In the pump of a 10 µL pipette, air crosses a flat joint between two glass-filled plastic parts. This part keeps the joint tight. Positions are from the piston's axis.
- The cylinder's bore is 1.7 mm across, on the axis. The outlet, 0.9 mm across, is 11 mm to one side. An open channel 0.6 mm wide links them in the joint's face.
- One groove surrounds both, 1.7 mm wide and 1.2 mm deep. Its centre line has a radius of 3.2 mm round the bore and 2 mm round the outlet, joined by straight lines.
- Screws close the groove with a flat face and hold the two parts in contact.
- The air is at most 0.1 bar above or below the room. Any leak spoils a sample of 1 µL.
- It stays in place for years at 15 to 35 °C.
- Production is 20,000 a year.

Air has to pass from bore to outlet inside the sealed area. Two separate O-rings would leave the channel between them open to the room, so a single closed band runs round both holes.

The band is 1.5 mm high in a groove 1.2 mm deep. Closing the joint squeezes it by 0.3 mm, or 20%, and the plastic faces then meet and set the height.

Rubber changes shape but hardly its volume, so the groove needs spare room. The band is 1.1 mm wide. Its section of 1.65 mm² fills 81% of the groove's 2.04 mm², and the rest lets it spread sideways.

I choose FKM because it lets little air through and keeps its spring when it stays squeezed for years.

It is compression moulded. The mould parts half way up the band, so the flash lies on the sides and not on the two faces that seal.

CAD program (CadQuery, mm):

```python
"""Teardrop seal."""

import math
import cadquery as cq

PORT_X = -11
SEAL_H = 1.5


def teardrop(width):
    """The band round piston and air port."""
    band = cq.Workplane("XY")
    for grow in (width / 2, -width / 2):
        wide, narrow = 3.2 + grow, 2 + grow
        lean = math.asin((wide - narrow) / -PORT_X)
        (ax, ay), (bx, by) = (
            (x - r * math.sin(lean), r * math.cos(lean)) for x, r in ((0, wide), (PORT_X, narrow))
        )
        band = (
            band.moveTo(ax, -ay)
            .threePointArc((wide, 0), (ax, ay))
            .lineTo(bx, by)
            .threePointArc((PORT_X - narrow, 0), (bx, -by))
            .close()
        )
    return band


seal = teardrop(1.1).extrude(SEAL_H)

result = seal
```
